A toy crane's controller needs a back shell; 20,000 a year. Children should see the electronics inside, and it must survive drops. Origin: middle of the back face, z toward the front.
- The front cover is 75 x 104 mm at its rim, z = 19.
- An inner box with a 68.6 x 97.6 mm roof, underside at z = 16.6, carries the circuit board up to z = 21.6. Shell, box, board and cover are clamped by 2.2 x 13 mm tapping screws at (±31, ±45.5), driven from behind into the cover.
- A battery door fills part of the back: 52.6 x 62.8 mm, centred at (0, -9.5), 1.8 mm thick, with round ears of 3.8 mm radius at (14, 26.1) and (-14, -45.1). A moulding stub stands out at (26.3, -9.5) and needs a gap 0.5 mm deep from the door's edge and 4 mm wide.
- The controller hangs on a wall with 6.46 mm holes on a 14 mm grid about the origin. The door uses (±14, -28). A child pulls it off by hand.

Clear and drop-proof points to polycarbonate, moulded in a polished tool. The shell is a plain tray with 1.8 mm walls, the same as the door, so the door lies flush.

The screws are only 13 mm long, but must reach past the board into the cover. So four wells rise from the floor to the inner box's roof, and the heads sit deep inside them at z = 15. That leaves 6.4 mm of thread in the cover beyond the board.

Each well runs into a corner of the shell. A round 4.9 mm bore about the screw would leave 4 to 5 mm of solid plastic between it and the outside, against 1.8 mm in the walls. Clear polycarbonate sinks there and shows voids. So the bore is a 6.5 mm square with 1.4 mm corner radii, ending at z = 15 and centred on the well at (±31.8, ±46.3), not on the screw. That leaves 1.3 to 2.5 mm around it.

The rim stops at z = 18.8, 0.2 mm short of the cover. The screws therefore clamp the box and board, not rim on rim.

Two hollow pegs at (±28, 28) carry the top of the controller. They stand wide apart to steady it, and clear of the door's opening. Each grips by two small ribs, so it comes off by hand. The opening is the door's outline plus 0.2 mm, with a notch at (26.3, -9.5) for the stub.

The part in CadQuery (millimetres):

```python
"""Controller tray. The clear back: pegs, the opening for the cells and four wells for the screws."""

import math
import cadquery as cq

P = 14  # pitch of the wall's holes
DRAFT = 0.55
LEAN = math.tan(math.radians(DRAFT))
STUB_ROOM, STUB_NOTCH = 0.5, 4  # the gap and the width of a notch that clears the stub of a neighbour's gate
HOLE_D = 6.46  # at the mouth; the draft narrows it toward the middle
PEG_GRIP, PEG_ROOM, PEG_RIB_W, PEG_RAMP = 0.06, 0.3, 1.2, 0.8
PEG_RIB_H = (PEG_GRIP + PEG_ROOM) / 2
PEG_D = HOLE_D - PEG_ROOM
TUBE_L = 5.5
TUBE_BORE = 3.6
CLEAR_D = 2.5
BOX_W = 75
BOX_L = 104
BOX_R = 4
BOX_WALL = 1.8
BOX_SEAM = 19
TRAY_H = BOX_SEAM - 0.2  # the rims stay apart, so that the screws clamp the board
BOX_SCREWS = [(sx * 31, sy * 45.5) for sx in (1, -1) for sy in (1, -1)]
BOX_PEGS = [(s * 2 * P, 2 * P) for s in (1, -1)]
CELL_PITCH = 15
BAY_Y = -9.5
BAY_WALL = 1.4
ROOF = 16.6
DOOR_W, DOOR_L = 52.6, 4 * CELL_PITCH + 2 * BAY_WALL
DOOR_GATE = (DOOR_W / 2, BAY_Y)
DOOR_SCREWS = [(P, BAY_Y + 35.6), (-P, BAY_Y - 35.6)]
BOTTOM = (True, True, False)


def pad(w, l, z0, z1, r, at=(0, 0), angle=DRAFT):
    """A drafted box, w by l at z0, which narrows toward z1."""
    plane = cq.Plane(origin=(at[0], at[1], z0), xDir=(1, 0, 0), normal=(0, 0, z1 - z0))
    section = cq.Sketch().rect(w, l).vertices().fillet(r)
    return cq.Workplane(plane).placeSketch(section).extrude(abs(z1 - z0), taper=angle)


def turned(*profile):
    """A solid of revolution about Z through (radius, z) points."""
    return cq.Workplane("XZ").polyline(profile).close().revolve(360, (0, 0, 0), (0, 1, 0))


def pin(d, z0, z1):
    """A drafted boss or core pin, d across at z0."""
    return turned((0, z0), (d / 2, z0), (d / 2 - abs(z1 - z0) * LEAN, z1), (0, z1))


def peg_ribs(d, sunk, tip):
    """The two ribs of a peg along +Z, on +X and -X; d is its body at z = 0, and each rib ends in a ramp at tip."""
    r = d / 2 + PEG_RIB_H
    return turned(
        (0, -sunk), (r + sunk * LEAN, -sunk), (r - (tip - PEG_RAMP) * LEAN, tip - PEG_RAMP), (d / 2 - 0.25, tip), (0, tip)
    ).intersect(cq.Workplane().box(P, PEG_RIB_W, P))


def hollow_peg(d, bore, sunk, length, floor):
    """A peg along +Z, bored down to floor; sunk is how far its foot lies in the wall."""
    r = d / 2
    return (
        turned((0, -sunk), (r + sunk * LEAN, -sunk), (r - (length - 0.4) * LEAN, length - 0.4), (r - 0.35, length), (0, length))
        .union(peg_ribs(d, sunk, length - 0.4))
        .cut(pin(bore, length, floor))
    )


def in_pattern(x, y):
    """The place of a hollow peg. Its ribs lie across the line to the pattern's middle, so that the pattern may shrink about it."""
    return cq.Location((x, y, 0), (0, 0, 1), math.degrees(math.atan2(y, x)) + 90)


def door_opening(gap):
    """The room for the door and its two screw tabs, through the wall."""
    tabs = [(x, y - math.copysign(3, y)) for x, y in DOOR_SCREWS]
    width = 7.6 + 2 * gap
    return (
        cq.Workplane(origin=(0, BAY_Y, 0))
        .box(DOOR_W + 2 * gap, DOOR_L + 2 * gap, BOX_WALL, centered=BOTTOM)
        .edges("|Z")
        .fillet(1.5)
        .union(cq.Workplane().pushPoints(tabs).slot2D(6 + width, width, 90).extrude(BOX_WALL))
    )


part = pad(BOX_W, BOX_L, TRAY_H, 0, BOX_R, angle=1).faces("<Z").edges().fillet(1.5)
room = pad(BOX_W - 2 * BOX_WALL, BOX_L - 2 * BOX_WALL, TRAY_H, BOX_WALL, BOX_R - BOX_WALL, angle=1)
part = part.cut(room.faces("<Z").edges().fillet(BOX_WALL / 2))

wells = [(x + math.copysign(0.8, x), y + math.copysign(0.8, y)) for x, y in BOX_SCREWS]
for at in wells:
    part = part.union(pad(9, 9, BOX_WALL, ROOF, 2.6, at))
for at in wells:
    part = part.cut(pad(6.5, 6.5, 0, ROOF - 1.6, 1.4, at))  # square, so that no thick plastic is left in the shell's corners
part = part.cut(cq.Workplane(origin=(0, 0, ROOF - 2)).pushPoints(BOX_SCREWS).circle(CLEAR_D / 2).extrude(2))

# hollow pegs for the wall's holes
peg = hollow_peg(PEG_D, TUBE_BORE, 0.5, TUBE_L, 0).rotate((0, 0, 0), (1, 0, 0), 180)
for at in BOX_PEGS:
    part = part.union(cq.Workplane(obj=peg.val().moved(in_pattern(*at))))

part = part.cut(door_opening(0.2))
part = part.cut(  # clears the door's gate
    cq.Workplane(origin=(*DOOR_GATE, 0)).box(2 * STUB_ROOM, STUB_NOTCH, BOX_WALL, centered=BOTTOM)
)

result = part
```
